- Stiffens one side edge of a mower's 2 mm hood and lets it be screwed to the body wall beside it.
- Datum: the axis of the hood's curve. Angles run forward from upright; pairs are (forward, up).
- Hood's inside: 10 mm straight from its rear edge, radius 778 mm from 3 to 37.5 degrees, then straight on to an upright nose 488 mm forward, ending 409 mm up.
- M6 screws come through the wall at radius 760 mm, at 4.7, 19.5 and 32.5 degrees, and at (470, 576) and (470, 441).
- Two 10 mm pegs on the wall carry the loose hood: at (470, 423), and at radius 742 mm, 11 degrees.
- Three M5 cable clips: radius 752 mm at 15 and 35 degrees, and (462, 535).
- Load: half of a hood of about 15 kg, shaken.
- 600 a year, outdoors.

A 2 mm hood edge can neither hold a thread nor stay straight over this length. A flat rib, welded inside the edge in short stitches, does both. It is cut by laser from 6 mm S235, which gives an M6 screw one diameter of thread, so no loose nuts are needed behind it.

The rib follows the hood's inside and is 36 mm wide. That takes in the screws and the clips' holes, and brings its inner edge to the upper peg.

Both pegs enter notches that are open below, and being round they guide the hood in, so it can be lowered on by feel. The front notch is 10.4 mm wide, opens to 13 mm at its mouth, and places the hood. The rear one is 16 mm wide, with next to no flare, and only carries, so the two cannot fight each other. The holes are drilled and tapped, and the threads masked when the hood is coated. Being flat, one shape serves both sides.

The model, in CadQuery:

```python
"""Hood cheek. A rib inside each edge of the hood, tapped M6 for its screws and M5 for the clips.
The axis of the hood's curve lies at y = -110, z = -85; forward is -y, and up is z."""

import math
import cadquery as cq

SHEET = 2
NOSE = -600
TOP = 695
NOSE_LOW = 324
HOOD_R, HOOD_Y = 780, -110
HOOD_Z = TOP - HOOD_R
HOOD_FROM = 3
HOOD_TO = 37.5
CHEEK_T, CHEEK_W = 6, 38
HOOD_SCREW_IN = 20
HOOD_SCREW_ANGLES, NOSE_SCREW_Z = (4.7, 19.5, 32.5), (491, 356)
PEG_D = 10
NOSE_PEG_Z = 338
PEG_ANGLE = 11
HOOD_CLIP_IN, HOOD_CLIP_ANGLES, NOSE_CLIP_Z = 28, (15, 35), 450


def polar(radius, degrees):
    return radius * math.cos(math.radians(degrees)), radius * math.sin(math.radians(degrees))


def outline(corners):
    """A polygon; a corner (u, v, radius) is rounded."""
    points = [c[:2] for c in corners]
    flat = cq.Sketch().polygon([*points, points[0]])
    for u, v, *radius in corners:
        if radius and radius[0]:
            flat = flat.reset().vertices(cq.selectors.NearestToPointSelector((u, v, 0))).fillet(radius[0])
    return flat.reset()


def on_hood(radius, angle):
    """(y, z) at that radius from the hood's axis, so many degrees forward of upright."""
    up, forward = polar(radius, angle)
    return HOOD_Y - forward, HOOD_Z + up


def hood_corners(start, depth=0):
    """Where the hood's tangents meet each other and the nose, depth under its skin."""
    radius = HOOD_R - depth
    y, z = on_hood(radius, HOOD_TO)
    crown = on_hood(radius / math.cos(math.radians(HOOD_TO - start) / 2), (start + HOOD_TO) / 2)
    return crown, (NOSE + depth, z - (y - NOSE - depth) * math.tan(math.radians(HOOD_TO)))


HOOD_SCREWS = [on_hood(HOOD_R - HOOD_SCREW_IN, a) for a in HOOD_SCREW_ANGLES] + [(NOSE + HOOD_SCREW_IN, z) for z in NOSE_SCREW_Z]
HOOD_PEGS = [(NOSE + HOOD_SCREW_IN, NOSE_PEG_Z), on_hood(HOOD_R - CHEEK_W, PEG_ANGLE)]
HOOD_CLIP_HOLES = [on_hood(HOOD_R - HOOD_CLIP_IN, a) for a in HOOD_CLIP_ANGLES] + [(NOSE + HOOD_CLIP_IN, NOSE_CLIP_Z)]

start, low = HOOD_FROM + 0.3, NOSE_LOW + 12
crown, nose = hood_corners(start, SHEET)
inner_crown, inner_nose = hood_corners(start, CHEEK_W)
ends = [cq.Vector(*on_hood(HOOD_R - depth, start)) + cq.Vector(*polar(8, start)) for depth in (SHEET, CHEEK_W)]
cheek = (
    cq.Workplane("YZ")
    .placeSketch(outline([(ends[0].x, ends[0].y), (*crown, HOOD_R - SHEET), (*nose, 8), (NOSE + SHEET, low), (NOSE + CHEEK_W, low, 4), inner_nose, (*inner_crown, HOOD_R - CHEEK_W - 20), (ends[1].x, ends[1].y, 4)]))
    .extrude(CHEEK_T)
    .pushPoints(HOOD_SCREWS)
    .circle(6 / 2)
    .cutBlind(CHEEK_T)
    .pushPoints(HOOD_CLIP_HOLES)
    .circle(5 / 2)
    .cutBlind(CHEEK_T)
)
for (y, z), play in zip(HOOD_PEGS, (0.2, 3)):  # the front notch places the hood; the rear one only carries it
    half, top = PEG_D / 2 + play, z + PEG_D / 2
    notch = outline([(y - half - 8, z - 12), (y + half + 8, z - 12), (y + half, z), (y + half, top, 3), (y - half, top, 3), (y - half, z)])
    cheek = cheek.cut(cq.Workplane("YZ").placeSketch(notch).extrude(CHEEK_T))

result = cheek
```
